Main plate of a steered drive module. Datum: steering axis, x across; its underside is 316 above the floor.

- **Below:** slewing ring, 295 outside, twelve M10 on 270; its inner race, up to 228, turns.
- **Above:** a 90-tooth, module 3 ring gear on that race, and an idler at x −171 on a 25 mm pin with an M12 screw.
- **Steering motor:** x −234, pilot 50, four M6 on 75.
- **Encoder:** (−171, 81), pilot 20, three M4 on 36.
- **Limit switches:** M12, radius 187, ±101° from +x.
- **Gear guard:** sheet steel over the gears, held from above by four M6 at x −291 and 165, y ±138.
- **Side brackets:** bolted underneath by M12 at x ±195 and ±275, y ±128 and ±185.
- **Keep clear:** 100 mm springs at x ±360, y 0, and 100 mm flanges at x ±360, y ±160.

Each bracket pulls down with up to 13 kN at x ±360 against the wheel. Two welded ribs run across the top at y ±160. Four a year.

The plate is 600 × 400 × 25 in S355, laser cut because four a year need no tooling. Its ends stop 10 mm short of the flanges at x ±360, and end notches keep it 27 mm from the springs.

A 244 mm bore clears the turning race and leaves a landing for the fixed one, which sits in a recess 3 mm deep. The remaining 22 mm takes the M10 threads. Beside the bore, two 78 mm strips carry about 3.5 kN m. Less its holes, the plate alone would see about 300 MPa, close to yield, so it relies on the ribs.

Gear centres can't wander, so the ring's recess and the motor and encoder seats are machined in one set-up after the ribs are welded. The idler's seat opens upward and is cut from the other side. The first set-up also faces four corner lands 1 mm deep, so the side brackets bolt up square to the steering axis. Only the lands are faced, not the whole underside. Four 6 mm holes screw the plate to the mill.

The part in FreeCAD (millimetres):

```python
"""Carriage plate."""

import math
import FreeCAD as App
import Part
from FreeCAD import Vector

HEAVY = 25
LEAD_IN = 0.5
SLEW_OD = 295
SLEW_B = 35
SLEW_PCO = 270
SLEW_Z = 284
JIG_HOLE = 6  # the plates are screwed to the mill's table through these
CARRIAGE_JIG = [(x, y) for x in (-260, 260) for y in (-75, 75)]
SLEW_TOP = SLEW_Z + SLEW_B
CARRIAGE, CARRIAGE_Z, CARRIAGE_BORE = (600, 400), 316, 244
CARRIAGE_TOP = CARRIAGE_Z + HEAVY
END_X = (170, 420)
END_NOTCH = (285, 110)
END_Z = (CARRIAGE_Z - 23, CARRIAGE_Z + 1)
LAND, END_SCREWS = (END_X[0] - 10, END_NOTCH[1] - 5), [(x, s * y) for x in (195, 275) for y in (128, 185) for s in (-1, 1)]
MODULE = 3
RING_TEETH = 90
IDLER_TEETH = 24
PINION_TEETH = 18
ENCODER_TEETH = 30
IDLER = (-MODULE * (RING_TEETH + IDLER_TEETH) / 2, 0)
PINION = (IDLER[0] - MODULE * (IDLER_TEETH + PINION_TEETH) / 2, 0)
ENCODER = (IDLER[0], MODULE * (IDLER_TEETH + ENCODER_TEETH) / 2)
IDLER_PIN = 25
IDLER_SEAT = 8
GUARD_X = (-276, 150)
GUARD_Z = 396
GUARD_FOOT = 24
GUARD_SCREW_Y = 138
GEARBOX_PILOT, GEARBOX_PCD, ANGLE_PILOT, ANGLE_PCD = 50, 75, 20, 36
LIMIT_R = 187
LIMIT_ANGLE = 101
CLEAR = {3: 3.4, 4: 4.5, 5: 5.5, 6: 6.6, 8: 9, 10: 11, 12: 13.5, 16: 17.5, 24: 25}


def polar(r, angle):
    return r * math.cos(math.radians(angle)), r * math.sin(math.radians(angle))


def circle_of(pcd, count, start=0):
    return [polar(pcd / 2, start + 360 * k / count) for k in range(count)]


def corners_of(w, h, about=(0, 0)):
    return [(about[0] + i * w / 2, about[1] + j * h / 2) for i in (-1, 1) for j in (-1, 1)]


def shifted(points, by):
    return [(x + by[0], y + by[1]) for x, y in points]


def rect(x0, x1, y0, y1, z0, z1, r):
    """A block with its upright edges rounded."""
    box = Part.makeBox(abs(x1 - x0), abs(y1 - y0), z1 - z0, Vector(min(x0, x1), min(y0, y1), z0))
    upright = [e for e in box.Edges if e.BoundBox.XLength < 0.01 and e.BoundBox.YLength < 0.01]
    return box.makeFillet(r, upright)


def bore(shape, d, z0, z1, points=((0, 0),)):
    return shape.cut([Part.makeCylinder(d / 2, abs(z1 - z0), Vector(x, y, min(z0, z1))) for x, y in points])


def seat(shape, d, mouth, floor, points=((0, 0),)):
    """A bore with a lead-in at its mouth."""
    shape = bore(shape, d, mouth, floor, points)
    radii = (d / 2 + LEAD_IN, d / 2)[::1 if floor > mouth else -1]
    z = mouth if floor > mouth else mouth - LEAD_IN
    return shape.cut([Part.makeCone(*radii, LEAD_IN, Vector(x, y, z)) for x, y in points])


SLEW_OUTER = circle_of(SLEW_PCO, 12, 15)
GEARBOX_SCREWS, ANGLE_SCREWS = circle_of(GEARBOX_PCD, 4, 45), circle_of(ANGLE_PCD, 3, 90)
LIMITS = [polar(LIMIT_R, s * LIMIT_ANGLE) for s in (-1, 1)]
GUARD_LINE = [(GUARD_X[0] - GUARD_FOOT, CARRIAGE_TOP), (GUARD_X[0], CARRIAGE_TOP), (GUARD_X[0], GUARD_Z), (GUARD_X[1], GUARD_Z), (GUARD_X[1], CARRIAGE_TOP), (GUARD_X[1] + GUARD_FOOT, CARRIAGE_TOP)]
GUARD_SCREWS = [(x, s * GUARD_SCREW_Y) for x in (GUARD_LINE[0][0] + 9, GUARD_LINE[-1][0] - 9) for s in (-1, 1)]

through = (CARRIAGE_Z, CARRIAGE_TOP)
plate = Part.makeBox(*CARRIAGE, HEAVY, Vector(-CARRIAGE[0] / 2, -CARRIAGE[1] / 2, CARRIAGE_Z))
for s in (-1, 1):
    plate = plate.cut(rect(s * (END_NOTCH[0] - 2), s * CARRIAGE[0], -LAND[1] - 3, LAND[1] + 3, *through, 3))
plate = bore(plate, CARRIAGE_BORE, *through)
plate = seat(plate, SLEW_OD + 0.05, CARRIAGE_Z, SLEW_TOP)
for i, j in corners_of(2, 2):
    plate = plate.cut(rect(i * LAND[0], i * CARRIAGE[0], j * LAND[1], j * CARRIAGE[1], CARRIAGE_Z, END_Z[1], 10))
plate = bore(plate, 12, *through, [(s * x, y) for s in (-1, 1) for x, y in END_SCREWS])
plate = bore(plate, 10, *through, SLEW_OUTER)
plate = bore(plate, JIG_HOLE, *through, CARRIAGE_JIG)
plate = bore(plate, 12, *through, [IDLER])
plate = bore(plate, 12.5, *through, LIMITS)
plate = bore(plate, 6, CARRIAGE_TOP - 12, CARRIAGE_TOP, GUARD_SCREWS)
plate = bore(plate, 5, *through, GUARD_SCREWS)
plate = seat(plate, IDLER_PIN, CARRIAGE_TOP, CARRIAGE_TOP - IDLER_SEAT, [IDLER])
plate = seat(plate, GEARBOX_PILOT, *through, [PINION])
plate = bore(plate, CLEAR[6], *through, shifted(GEARBOX_SCREWS, PINION))
plate = seat(plate, ANGLE_PILOT, *through, [ENCODER])
plate = bore(plate, CLEAR[4], *through, shifted(ANGLE_SCREWS, ENCODER))

result = plate.removeSplitter()
Part.show(result)
```
